- Both ends of a long flat link need a permanent hinge. One end drives a nose plate and a clamp arm drives the other, in the bank clamp of a tape feeder.
- Datum: the link's outer face.
- Link: 1.5 mm stainless with 3 mm reamed holes. The hinge part is fixed in it.
- Nose plate and clamp arm: each 2 mm thick with a 4 mm reamed hole, lying from 0.2 to 2.2 mm outside the datum. They turn by 36° and 15° and must stay free. Each can shift 0.1 mm toward the casting on its own pivot.
- Behind the link, the feeder's casting is only 0.7 mm away and the link slides along it.
- Load: an estimated 45 N along the link, to be tested.
- Used at each reel change or set-up, with paper dust around.
- 6,000 a year, as each feeder takes two.

With 0.7 mm behind the link there is no room for a nut or a clip, so the hinge is a shoulder rivet fixed in the link.

- **Tail:** a 3 mm neck passes through the 1.5 mm link and is spun over to a 4.2 mm rim. The rim is only 0.3 mm high, because play can bring it 0.2 mm nearer the casting: the link shifts 0.1 mm in this hinge and the nose plate 0.1 mm on its pivot. That still leaves 0.7 - 0.2 - 0.3 = 0.2 mm clear, where a 0.5 mm rim would have nothing left and could rub on the casting.
- **Journal:** 3.95 mm in the 4 mm holes and 2.3 mm long. Its step seats on the link, so spinning the tail cannot squeeze the 2 mm lever. The lever keeps 0.3 mm of play in all.
- **Head:** 6.5 × 0.8 mm, which overlaps the lever's hole by 1.25 mm all round.

Loads are light: 45 N on the 3 mm neck is 45 / 7.1 = 6 MPa in shear. Even if all 45 N pulled endways on the rivet, the low rim's root of π × 3 × 0.3 = 2.8 mm² would see only 16 MPa.

C10C is a soft steel that can be spun over without splitting. The rivet is turned from bar, because its journal length sets the play, and nickel plated before it is set.

The part in FreeCAD (millimetres):

```python
"""Clamp rivet."""

import FreeCAD as App
import Part
from FreeCAD import Vector

STRIP, PLATE = 1.5, 2                    # the link; the nose plate and the clamp arm
PLAY = 0.05

shoulder = PLATE + 0.3
sheet = STRIP
d = 4
head = (6.5, 0.8)
chamfer = 0.3

diameter, length = head
straight = length - chamfer

tip = Part.makeCylinder((d + 0.2) / 2, 0.3, Vector(0, 0, -sheet - 0.3))   # spun rim, low to clear the casting
neck = Part.makeCylinder((d - 1) / 2, sheet, Vector(0, 0, -sheet))
shank = Part.makeCylinder((d - PLAY) / 2, shoulder)
rim = Part.makeCylinder(diameter / 2, straight, Vector(0, 0, shoulder))
top = Part.makeCone(diameter / 2, diameter / 2 - chamfer, chamfer, Vector(0, 0, shoulder + straight))

result = tip.multiFuse([neck, shank, rim, top]).removeSplitter()
Part.show(result)
```
